Three pivots of a robot arm's levelling links each need an axle.

- Two ball bearings, 5 x 13 x 4 mm, sit in the link. Their inner faces are 18.5 mm either side of the middle, and the inner rings are 7.6 mm across there. The axle must keep them apart.
- Outside them, a plate on each side holds the axle's end, in a 5 mm hole from 26 or 27 to 32 mm from the middle.
- At some pivots an M3 screw, entering from outside, draws the plate on. Every axle must take one at each end, about 6 mm deep.
- The link pulls across the axle with up to 25 N.
- It swings through about 100°, indoors, with no care after assembly.

Make 600 a year, all alike.

Bearings and plates fix the ends at 5 mm, and that is ample. Half of 25 N, up to 6.5 mm from the plate, bends the drilled end with 12.5 × 6.5 / 10.7 = 8 MPa.

The middle is a collar 7.5 mm thick and 37 mm long. Its shoulders hold the bearings apart, and since it is thinner than the inner ring's 7.6 mm, it can't rub on the shields.

I turn it from 7.5 mm bright bar in stainless steel. The collar is then the bar's own surface, and only the two ends are cut. Stainless needs no plating, which would upset the bearing fit.

Each end is tapped M3, 7 mm deep, and has a small chamfer that leads it into bearing and plate. The axle is 64 mm long, flush with the plates' seats, and the same from both ends, so it can't go in the wrong way.

CAD program (CadQuery, mm):

```python
"""Link axle."""

import cadquery as cq

AXLE, AXLE_COLLAR, AXLE_END = 5, 7.5, 32  # pivot axles: diameter, shoulder, half length
LINK_BEARING = 18.5

TAP_DEEP, TAP_DRILL_DEEP = 7, 8.5

tapped_m3 = (
    cq.Workplane("XZ")
    .polyline([
        (0, AXLE_END),
        (3 / 2, AXLE_END),
        (3 / 2, AXLE_END - TAP_DEEP),
        (2.5 / 2, AXLE_END - TAP_DEEP),
        (2.5 / 2, AXLE_END - TAP_DRILL_DEEP),
        (0.02 / 2, AXLE_END - TAP_DRILL_DEEP - 0.75),
        (0, AXLE_END - TAP_DRILL_DEEP - 0.75),
    ])
    .close()
    .revolve(360, (0, 0), (0, 1))
)

axle = (
    cq.Workplane("XY")
    .cylinder(2 * AXLE_END, AXLE / 2)
    .edges("%CIRCLE")
    .chamfer(0.3)
    .union(cq.Workplane("XY").cylinder(2 * LINK_BEARING, AXLE_COLLAR / 2))
    .cut(tapped_m3)
    .cut(tapped_m3.mirror("XY"))
)

result = axle
```
